- Four of these carry a camera gimbal under a quadcopter and keep the rotors' shaking, 115 to 167 times a second, out of the picture.
- Each joins two aluminium plates, both 1.5 mm thick, with 7 mm holes in line. The plates' facing sides are 6 mm apart.
- The lower plate hangs: up to 0.6 N on a piece at rest, 1.2 N in a hard climb.
- The next damper's hole is 16 mm away, middle to middle. Beside one of the four a screw head, 4 mm across and 1.6 mm high, hangs under the upper plate, 8.9 mm away, middle to middle.
- Must go in by hand and stay in through hard landings.
- Softness should hardly change from -10 to 50 °C; outdoors, sun.
- Needed: 40,000 a year.

Silicone keeps its softness in the cold better than most rubbers, and sunlight does it little harm. I take a soft grade, 30 Shore A.

The piece is a hollow ball, 12.4 mm across, that fills the 6 mm between the plates. It clears the screw head by at least 0.7 mm. At each end a 7 mm neck sits in the plate's hole, and a head 10.4 mm across and 1.3 mm thick buttons through it. A hole runs right through, 4.4 mm at the ends, so the head can fold inward as it is pulled into place. Inside the ball it widens to 6.4 mm, which leaves a wall of 3 mm to flex.

The neck is the thinnest place. Its ring of 23 mm² carries 1.2 N, or 0.05 MPa, so a steady pull won't tear it; pull-out in a crash has to be tested. It is pressed in a two-part mould round a core pin, and the soft rubber strips off the pin.

The model, in CadQuery:

```python
"""Damper. Silicone of 30 Shore A."""

import cadquery as cq

PLATE_T, DAMPER_GAP, DAMPER_NECK = 1.5, 6, 7

# Outside and bore of a damping ball, from its middle up.
seat, neck = DAMPER_GAP / 2, DAMPER_NECK / 2
top = seat + PLATE_T + 1.3
half = [
    (6.2, seat),
    (neck, seat),
    (neck, seat + PLATE_T),
    (5.2, seat + PLATE_T),
    (5.2, top),
    (2.2, top),
    (2.2, 2),
    (3.2, 1),
]

ball = (
    cq.Workplane("XZ")
    .polyline(half + [(r, -z) for r, z in reversed(half)])
    .close()
    .revolve(360, (0, 0), (0, 1))
)
ball = ball.edges(cq.selectors.RadiusNthSelector(1)).fillet(1)
ball = ball.faces(">Z or <Z").edges(cq.selectors.RadiusNthSelector(-1)).fillet(0.9)
ball = ball.edges(cq.selectors.RadiusNthSelector(-1)).fillet(2.4)

result = ball
```
